Each side of a 60-a-year tunnel robot's welded frame needs a wall, 120 in all, that holds a driven wheel and lets the battery slide through; measure y backward from the mast and z up from the ground. The wheel's bearing housing has a 56 mm pilot with an O-ring and four M5 screws on a 70 mm circle, at y -195, z 125, and brings in 800 N upward, 39.5 mm outside the wall, with 200 N sideways at the ground. A battery 160 × 135 mm, with a 16 mm chamfer along its upper front edge, passes centred on y 27, z 163.5 behind a door on six M4 screws (y -62 and 116; z 105.5, 163.5 and 221.5); the floor's underside is at z 158 ahead of y -255, 90 as far as y 122 and 170 behind, the end frames stand at y ±340, the deck's underside is at z 371, on rails and a cross beam that are welded to the wall's inner face, six M5 cover screws enter at (-262, 328), (-310, 235), (-45, 280), (30, 280), (295, 190) and (295, 275), two M16 cable couplers in the cover sheet outside, with nuts 20 mm across flats, reach through the wall at (-265, 280) and (150, 250), and a rocking axle beam needs a stop at z 166.

This is a flat wall with many openings, so it is laser-cut from 5 mm 6061-T6, which also holds the M4 and M5 threads.

The wheel load makes a moment of 800 × 0.0395 + 200 × 0.125 = 57 N m at the wall. The plate therefore stays whole round the bore: 32 mm remain up to the window above it, and 11 mm below it, where the floor is welded on. Three windows with 20 mm corners take out metal elsewhere; the front one and the rear one also let the cable couplers through.

The battery opening has 1 mm of play all round and repeats the chamfer, so a pack turned the wrong way does not enter. The lower edge stands 4 mm below the floor between the folds and behind them, which leaves a lip for a weld from below. The top edge ends at z 367, 4 mm below the deck, which leaves room for the weld to the rails and the cross beam. Behind, the lower edge lies at z 166 and stops the rocking beam.

Both mouths of the bore are chamfered 0.5 mm for the O-ring, so one plate serves left and right. The bores are milled in line after welding.

The model, in OpenSCAD:

```openscad
// Side plate. Drawn in (y, z). The wheel's bearing housing is piloted in the large bore, and the battery passes the keyed opening.

$fn = 96;
eps = 0.01;

CLEAR_M5 = 5.5;
EDGE = 0.5;  // lead-in on turned pieces and milled seats
GASKET_T = 2;
GASKET_W = 8;
HULL_L = 700;
HULL_BOTTOM = 158;
HULL_TOP = 378;
HOOD_T = 2;
PANEL_T = 3;
HALF_L = HULL_L / 2;
FRONT_FENDER_SCREWS = [[-262, 328], [-310, 235], [-45, 280]];
REAR_FENDER_SCREWS = [[30, 280], [295, 190], [295, 275]];
PLATE_T = 5;
PAN_T = 3;
DECK_T = 5;
INNER_Y = HALF_L - PANEL_T - GASKET_T - PLATE_T;
DECK_TOP = HULL_TOP - HOOD_T;
FRAME_TOP = DECK_TOP - DECK_T;
FLOOR_Z = 90;
FLOOR_FRONT = -255;
FLOOR_BACK = 122;
REAR_LEDGE = 170;
PLATE_LIP = 4;
FLOOR_TOP = FLOOR_Z + PAN_T;
SIDE_WINDOWS = [[-292, -85, 185, 312], [60, 112, 262, 340], [132, 278, 190, 340]];  // y, y, z, z
TYRE_D = 250;
AXLE_Y = -195;
AXLE_Z = TYRE_D / 2;
DRIVE_PCD = 70;
NOSE_D = 56;
BATTERY = [364, 160, 135];
BATTERY_Y = 27;
PACK_KEY = 16;  // the chamfer along its upper front edge
PACK_PLAY = 1;
PACK_RAIL = [20, 3];
PACK_FOOT = FLOOR_TOP + PACK_RAIL[1];
PACK_Z = PACK_FOOT + BATTERY[2] / 2;
DOOR = [BATTERY[1] + 32, BATTERY[2] + 2 * (PACK_PLAY + GASKET_W)];
DOOR_SCREWS = [for (i = [-1, 1], k = [-1, 0, 1]) [i * (DOOR[0] / 2 - 7), k * 58]];

function bolt_circle(pcd, count = 4, start = 45) =
    [for (k = [0 : count - 1]) let (a = start + k * 360 / count) pcd / 2 * [cos(a), sin(a)]];

function unit(v) = v / norm(v);

// The arc that rounds corner p between its neighbours a and b.
function corner_arc(a, p, b, r) =
    let (
        u = unit(a - p),
        v = unit(b - p),
        half = acos(u * v) / 2,
        centre = p + unit(u + v) * r / sin(half),
        from = p + u * r / tan(half) - centre,
        start = atan2(from[1], from[0]),
        sweep = sign(cross(p - a, b - p)) * (180 - 2 * half),
        steps = ceil($fn * abs(sweep) / 360)
    )
    [for (i = [0 : steps]) centre + r * [cos(start + sweep * i / steps), sin(start + sweep * i / steps)]];

// A polygon with rounded corners: one radius for each.
module outline(points, radii) {
    n = len(points);
    polygon([
        for (i = [0 : n - 1])
            each radii[i] > 0
                ? corner_arc(points[(i + n - 1) % n], points[i], points[(i + 1) % n], radii[i])
                : [points[i]]
    ]);
}

// Chamfer at the mouth of a bore, which opens upwards at z = 0.
module lead_in(d, size = EDGE) {
    translate([0, 0, -size - eps])
        cylinder(h = size + 2 * eps, r1 = d / 2 - eps, r2 = d / 2 + size + eps);
}

module circles(points, d) {
    for (p = points)
        translate(p) circle(d = d);
}

module window(x0, x1, y0, y1, radius) {
    translate([x0 + radius, y0 + radius])
        offset(r = radius)
            square([x1 - x0 - 2 * radius, y1 - y0 - 2 * radius]);
}

// The battery's section in (y, z). One edge is chamfered, so that it enters the frame one way round only.
module pack_section(play = 0) {
    y = BATTERY[1] / 2 + play;
    z = BATTERY[2] / 2 + play;
    key = PACK_KEY + play / 2;
    r = 3 + play;
    outline([[-y, -z], [y, -z], [y, z], [key - y, z], [-y, z - key]], [r, r, r, r, r]);
}

low = FLOOR_Z - PLATE_LIP;
front = FLOOR_FRONT - 2 * PLATE_LIP;
back = FLOOR_BACK + 2 * PLATE_LIP;
stop = REAR_LEDGE - PLATE_LIP;
top = FRAME_TOP - PLATE_LIP;
corners = [
    [-INNER_Y, HULL_BOTTOM], [front, HULL_BOTTOM], [front, low], [back, low],
    [back, stop], [INNER_Y, stop], [INNER_Y, top], [-INNER_Y, top]
];

module plate() {
    difference() {
        linear_extrude(height = PLATE_T)
            difference() {
                outline(corners, [0, 3, 8, 8, 3, 0, 0, 0]);
                for (w = SIDE_WINDOWS)
                    window(w[0], w[1], w[2], w[3], 20);
                translate([AXLE_Y, AXLE_Z]) {
                    circle(d = NOSE_D);
                    circles(bolt_circle(DRIVE_PCD), CLEAR_M5);
                }
                circles(concat(FRONT_FENDER_SCREWS, REAR_FENDER_SCREWS), 5);
                translate([BATTERY_Y, PACK_Z]) {
                    pack_section(PACK_PLAY);
                    circles(DOOR_SCREWS, 4);
                }
            }
        translate([AXLE_Y, AXLE_Z, PLATE_T]) lead_in(NOSE_D);
        translate([AXLE_Y, AXLE_Z, 0]) mirror([0, 0, 1]) lead_in(NOSE_D);
    }
}

plate();
```
